- Function: close the ring-shaped gap between a robot's hollow roll shaft and the plastic liner inside it, and hold a wire harness still there. One sits near each end of the shaft.
- Shaft bore 72; liner outside 54; both on one axis. They turn together, so nothing slides on the bush.
- The harness is round, about 6.5 thick, and runs parallel to the axis in the middle of the gap, 31.5 from it.
- Its connectors are already fitted and are too big to thread through a close hole.
- Keeps dust and splashes out of the forearm; some grease may reach it.
- The liner can reach 85 °C from the welding current.
- 8,000 a year.

Nothing moves against this seal, so a squeezed rubber ring does the work without a lip or a spring. NBR stands grease and 85 °C, and compression moulding suits a plain thick ring.

The gap is 9 wide. I make the ring 73.2 outside and 52.8 inside, so its wall is 10.2 and is squeezed by 12%. That seals both faces and grips shaft and liner without any screw. The ring is 6 long, with 2 mm chamfers on all four edges. They lead it into the bore and leave a 2 mm band in the middle to seal.

A 6.6 hole at 31.5 radius holds the harness. A 0.6 slit runs from the hole to the outside, so the finished harness is laid in sideways. Once the bush is in the shaft, the squeeze shuts the slit.

The model, in CadQuery:

```python
"""Harness bush."""

import cadquery as cq

CABLE_BORE = 50

ROLL_BORE = 72
LINER = CABLE_BORE + 4
BUSH_X = (241, 247)
BUSH_HOLE = (0, (LINER + ROLL_BORE) / 4)
BUSH_SLIT = 0.6  # the finished harness is laid in through it, and the squeeze shuts it

# squeezed 12% between shaft and liner, it seals the forearm
harness_bush = (
    cq.Workplane("XY", origin=(0, 0, BUSH_X[0]))
    .circle((ROLL_BORE + 1.2) / 2)
    .circle((LINER - 1.2) / 2)
    .extrude(BUSH_X[1] - BUSH_X[0])
    .edges("%CIRCLE")
    .chamfer(2)
)

# harness way
harness_bush = (
    harness_bush.faces(">Z")
    .workplane(origin=(0, 0, BUSH_X[1]))
    .pushPoints([BUSH_HOLE])
    .hole(6.6)
)

slit = cq.Workplane("XY", origin=(0, BUSH_HOLE[1], BUSH_X[0])).box(
    BUSH_SLIT,
    ROLL_BORE - BUSH_HOLE[1],
    BUSH_X[1] - BUSH_X[0],
    centered=(True, False, False),
)

result = harness_bush.cut(slit)
```
